One side of a weatherproof camera head has to close its frame, hold a tilt bearing and carry the tilt drive. Depths count outward from a machined step in the frame, positions from the tilt axis. The frame's end face stands at 5.2 mm and spans 87 mm fore and aft, 105 mm down and 68 mm up. Its recess reaches 84 mm fore and aft, 98 mm down and 65 mm up, with corners cut by 23 mm. M4 threads lie 80 mm fore and aft, 98 mm down and 61 mm up. The 30 mm shaft runs in a 30 × 42 × 7 bearing and a 30 × 40 × 4 lip seal, and a camera mount turns from 13 mm outward. The drive's bracket has two M5 threads 51.5 mm ahead, 17 mm up and 4 mm down. The drive gives up to 12 Nm through a worm that meshes 25 mm ahead of the axis, and the bearing then sees about 400 N. 200 a year.

The bearing must line up with its partner across the head, so metal has to locate this side, not rubber. A 6 mm spigot fits the frame's recess with 0.03 mm of play on each side and seats on the step. That leaves 0.8 mm under the outer flange, which squeezes a 1 mm gasket by a fifth.

Total thickness is 12 mm: 7 for the bearing, a 1 mm shoulder and 4 for the seal. That stays 1 mm clear of the turning mount. With seats on both faces and a close-fitting spigot, the part is milled from 6061.

The bracket's two M5 screws enter from outside through counterbores, with button heads on 1 mm sealing washers, as their holes open into the head. At the mesh, 25 mm from the axis, 12 Nm makes 480 N along the worm, and the teeth push it ahead with another 175 N. The screws stand 26.5 mm further ahead and only 21 mm apart, so the worse one takes about 790 N sideways. Stainless button screws clamp with only about 4 kN, which at a friction of 0.2 holds 800 N each and leaves no margin. So these two must be coated steel of class 10.9: at 5 kN each holds 1000 N, as long as the bracket's seat stays free of paint and grease. Below the bearing nothing is mounted, so a pocket leaves a 4 mm wall and saves about 0.14 kg.

The model, in CadQuery:

```python
"""Drive side. X points outward from the head's middle, with the frame's step at X = 44; -Y is ahead; Z counts up from the head's underside, with the tilt axis at Z = 105."""

import math
import cadquery as cq

SIDES = (1, -1)
CLEARANCE = {4: 4.5, 5: 5.5}
RUNNING = 0.03

BEARINGS = {"6806": (30, 42, 7)}
SEAT_GRIP = 0.02
HEAD_X, HEAD_Y, HEAD_H, HEAD_R, HEAD_WALL, HEAD_FLOOR, TILT_Z = 56, 87, 173, 6, 4, 8, 105
LID_T = 6
SPIGOT_X = 44
SHAFT_D, BEARING_D, BEARING_W = BEARINGS["6806"]
BEARING_SEAT = BEARING_D - SEAT_GRIP
SEAT_SHOULDER = 38
SEAL_W = 4
REGISTER_STEP, REGISTER_R = 1, 4.5
REGISTER_Y, REGISTER_Z = HEAD_Y - HEAD_WALL + REGISTER_STEP, (HEAD_FLOOR - REGISTER_STEP, HEAD_H - HEAD_WALL + REGISTER_STEP)
REGISTER_CORNER = 23
SPIGOT_WIDTH = 2 * (REGISTER_Y - RUNNING)
SPIGOT_HEIGHT = REGISTER_Z[1] - REGISTER_Z[0] - 2 * RUNNING
SPIGOT_CORNER = REGISTER_CORNER - RUNNING * (2 - math.sqrt(2))  # keeps the running gap even along the slanted sides
SPIGOT_EDGE = 0.3
LID_HOLES = [(side * (HEAD_Y - 7), z) for side in SIDES for z in (7, HEAD_H - 7)]
BRACKET_Y = (21, 45, 58)
DRIVE_ROW = sum(BRACKET_Y[1:]) / 2
TILT_SEAL_D = 40
TILT_DRIVE_HOLES = [(-DRIVE_ROW, TILT_Z - x) for x in (-17, 4)]
LID_EDGE = 1.5

plate = (
    cq.Workplane("YZ", origin=(HEAD_X - LID_T, 0, HEAD_H / 2))
    .rect(2 * HEAD_Y, HEAD_H)
    .extrude(LID_T)
    .edges("|X")
    .fillet(HEAD_R)
    .faces(">X")
    .edges()
    .chamfer(LID_EDGE)
)

spigot = (
    cq.Workplane("YZ", origin=(SPIGOT_X, 0, sum(REGISTER_Z) / 2))
    .rect(SPIGOT_WIDTH, SPIGOT_HEIGHT)
    .extrude(HEAD_X - LID_T - SPIGOT_X)
    .edges("|X")
    .chamfer(SPIGOT_CORNER)
    .edges("|X")
    .fillet(REGISTER_R)
    .faces("<X")
    .edges()
    .chamfer(SPIGOT_EDGE)
)

pocket = (
    cq.Workplane("YZ", origin=(SPIGOT_X, 0, 45))
    .rect(132, 50)
    .extrude(HEAD_X - 4 - SPIGOT_X)
    .edges("|X")
    .fillet(9)
)

bearing_seat = (
    cq.Workplane("YZ", origin=(SPIGOT_X, 0, TILT_Z))
    .circle(BEARING_SEAT / 2)
    .extrude(BEARING_W)
)

side = plate.union(spigot).cut(pocket).cut(bearing_seat)

# Holes from the outer face
side = (
    side.copyWorkplane(cq.Workplane("YZ", origin=(HEAD_X, 0, 0)))
    .pushPoints([(0, TILT_Z)])
    .cboreHole(SEAT_SHOULDER - 1, TILT_SEAL_D, SEAL_W)
    .pushPoints(LID_HOLES)
    .cskHole(CLEARANCE[4], round(2.24 * 4, 2), 90)
    .pushPoints(TILT_DRIVE_HOLES)
    .cboreHole(CLEARANCE[5], 11, 4)
)

result = side
```
